This is the front panel of a belt guard on a flail mower. It closes a rolled steel wall whose outside follows a 95 mm radius round two shafts, 366 mm apart, with straight sides between.

Take the panel's inner face as datum. Pulleys, 133 mm across, turn at 2,810 rpm 20 mm behind it, and the heads of the shaft bolts 5 mm behind it. The belts give off heat, and fine chaff that gets in must get out again. Fitters need to see from outside which way the belts run.

Openings should respect the finger distances of ISO 13857. Stones strike the panel, and it gets hosed. Yearly need: 300.

The outline simply follows the wall, so that a weld can run round the edge. Flat 2 mm DC01, laser-cut, is enough, and vents cost only cutting time.

Twelve drop-shaped vents stand round each shaft, between 30 and 62 mm from its axis, in front of the pulley. They widen outward to 6 mm. On the centre of the panel two curved slots, 6 mm wide, end in arrowheads: they vent the middle and show the direction of running, and can't peel off like a label. Bars 3 mm wide part each slot from its head and split the head in two, so no opening is wider than 6 mm. Over the shafts' axes the panel is closed.

This meets ISO 13857. Slots of 6 mm want 10 mm to the moving parts, and there are 20 to the pulleys. Six drops 14 mm wide would have slightly less area than the twelve, and want about 120 mm. An 18 mm hole on each axis would want 120 mm too, and the heads of the shaft bolts turn only 5 mm behind the panel there. Those heads are 22 mm across, so the vents, which begin 30 mm from the axis, stay 19 mm to the side of them. I chose narrow slots, which let fine chaff out, over a mesh behind wide ones: that would be one more part, and would hold chaff.

The model, in CadQuery:

```python
"""Rotor guard face."""

import math
import cadquery as cq

ROTOR_U, ROTOR_W = -387, -72
CROSS_U, CROSS_W = -143, 201
GUARD_T = 2
SECOND_GUARD_R = 95
GUARD_ARROW_R, GUARD_ARROW_W, GUARD_ARROW_ARC, GUARD_ARROW_HEAD = 52, 6, 145, 14
GUARD_ARROW_BAR = 3  # bars part the arrow, so that no opening is wider than 6


def radial(radius, angle, centre=(0, 0)):
    return centre[0] + radius * math.cos(math.radians(angle)), centre[1] + radius * math.sin(math.radians(angle))


DRIVE_SPAN = math.hypot(ROTOR_W - CROSS_W, ROTOR_U - CROSS_U)


def polar(tool, count, turn=0):
    """Copies of a tool, spaced evenly round the origin of the XZ plane."""
    ring = cq.Workplane("XZ")
    for k in range(count):
        ring = ring.add(tool.rotate((0, 0, 0), (0, -1, 0), turn + k * 360 / count))
    return ring


def petals(count, start, end, width, turn=0):
    """A ring of drop-shaped vents."""
    outer, inner = (end - width / 2, 0), (start + 2.5, 0)
    lean = 90 + math.degrees(math.asin((width / 2 - 2.5) / (outer[0] - inner[0])))
    vent = (
        cq.Workplane("XZ")
        .moveTo(*radial(width / 2, -lean, outer))
        .threePointArc((end, 0), radial(width / 2, lean, outer))
        .lineTo(*radial(2.5, lean, inner))
        .threePointArc((start, 0), radial(2.5, -lean, inner))
        .close()
        .extrude(-GUARD_T)
    )
    return polar(vent, count, turn)


def turn_arrow():
    """A curved vent with an arrow's head, which shows the way that the belts run."""
    r, head = GUARD_ARROW_R, GUARD_ARROW_HEAD
    start = math.degrees((1 + GUARD_ARROW_BAR + GUARD_ARROW_W / 2) / r)  # leaves a bar between slot and head
    middle = (start + GUARD_ARROW_ARC) / 2
    inner, outer = r - GUARD_ARROW_W / 2, r + GUARD_ARROW_W / 2
    slot = (
        cq.Workplane("XZ")
        .moveTo(*radial(outer, start))
        .threePointArc(radial(outer, middle), radial(outer, GUARD_ARROW_ARC))
        .tangentArcPoint(radial(inner, GUARD_ARROW_ARC), relative=False)
        .threePointArc(radial(inner, middle), radial(inner, start))
        .tangentArcPoint(radial(outer, start), relative=False)
        .close()
        .extrude(-GUARD_T)
    )
    # the bar that splits the head
    bar = cq.Workplane("XZ").center(r, 2 - head / 2).rect(GUARD_ARROW_BAR, head).extrude(-GUARD_T)
    tip = (
        cq.Workplane("XZ")
        .polyline([(r - head / 2 - 1, 1), (r - 1, 3 - head), (r + head / 2 + 1, 1)])
        .close()
        .extrude(-GUARD_T)
        .edges("|Y")
        .fillet(0.5)
        .cut(bar)
    )
    return slot.union(tip)


vents = petals(12, 30, 62, 6)  # slots of 6 want 10 to the pulleys, which turn 20 behind

result = (
    cq.Workplane("XZ")
    .center(DRIVE_SPAN / 2, 0)
    .slot2D(DRIVE_SPAN + 2 * SECOND_GUARD_R, 2 * SECOND_GUARD_R)
    .extrude(-GUARD_T)
    .cut(polar(turn_arrow(), 2, 20).translate((DRIVE_SPAN / 2, 0, 0)))
    .cut(vents)
    .cut(vents.translate((DRIVE_SPAN, 0, 0)))
)
```
